This is the sensing face of a capacitive probe that measures a moving platform to nanometres.

Datum: the measuring face, on the probe's axis.

- In front, a flat target 6 mm across moves between 81 and 106 µm away. The capacitance must stay within 0.4 to 0.8 pF.
- Around it is an earthed guard tube, level with the measuring face. Its bore is 3.1 mm for the first 6.5 mm, and 2.5 mm behind the alumina tube. The two must never touch.
- Behind, an alumina tube of 3 mm outside, 2 mm bore and 5 mm length begins 1.5 mm from the face. It carries the electrode, bonded in epoxy.
- The inner wire of a thin coax is soldered on behind the tube.
- No load but its own weight; dry air.
- 400 a year, for two probes per instrument.

Capacitance sets the face. At 2.8 mm across, ε·A/gap runs from 0.51 pF at 106 µm to 0.67 pF at 81 µm, in the middle of the permitted band. A 2.4 mm face would drop to 0.38 pF. The 2.8 mm face leaves a ring of 0.15 mm to the guard, which epoxy fills.

The head is 1.5 mm thick, and its back rests on the alumina tube. A stem of 1.95 mm passes the 2 mm bore with room for glue. It is 6 mm long, so 1 mm stands out behind the tube for the solder joint, and a 0.3 mm chamfer leads it in. The guard's bore leaves 0.275 mm round the stem there, so the solder must not bulge that far.

Brass turns cleanly and solders well. The blank carries 0.3 mm of extra stock on its face. After potting, electrode and guard are faced in one cut, lapped and gilded together, which makes them level.

The model, in CadQuery:

```python
"""Probe electrode."""

import cadquery as cq

LEAD_IN = 0.3                             # chamfer where two pieces are slid together
GLUE = 0.05
TUBE_BORE = 2
ELECTRODE_D, ELECTRODE_T, ELECTRODE_STEM = 2.8, 1.5, 6   # 0.51 to 0.67 pF over the travel


def stud(head_d, head_t, stem_d, stem_l):
    return (
        cq.Workplane("XY")
        .circle(head_d / 2)
        .extrude(head_t)
        .faces(">Z")
        .workplane()
        .circle(stem_d / 2)
        .extrude(stem_l)
        .faces(">Z")
        .edges()
        .chamfer(LEAD_IN)
    )


electrode = stud(ELECTRODE_D, ELECTRODE_T, TUBE_BORE - GLUE, ELECTRODE_STEM)

result = electrode
```
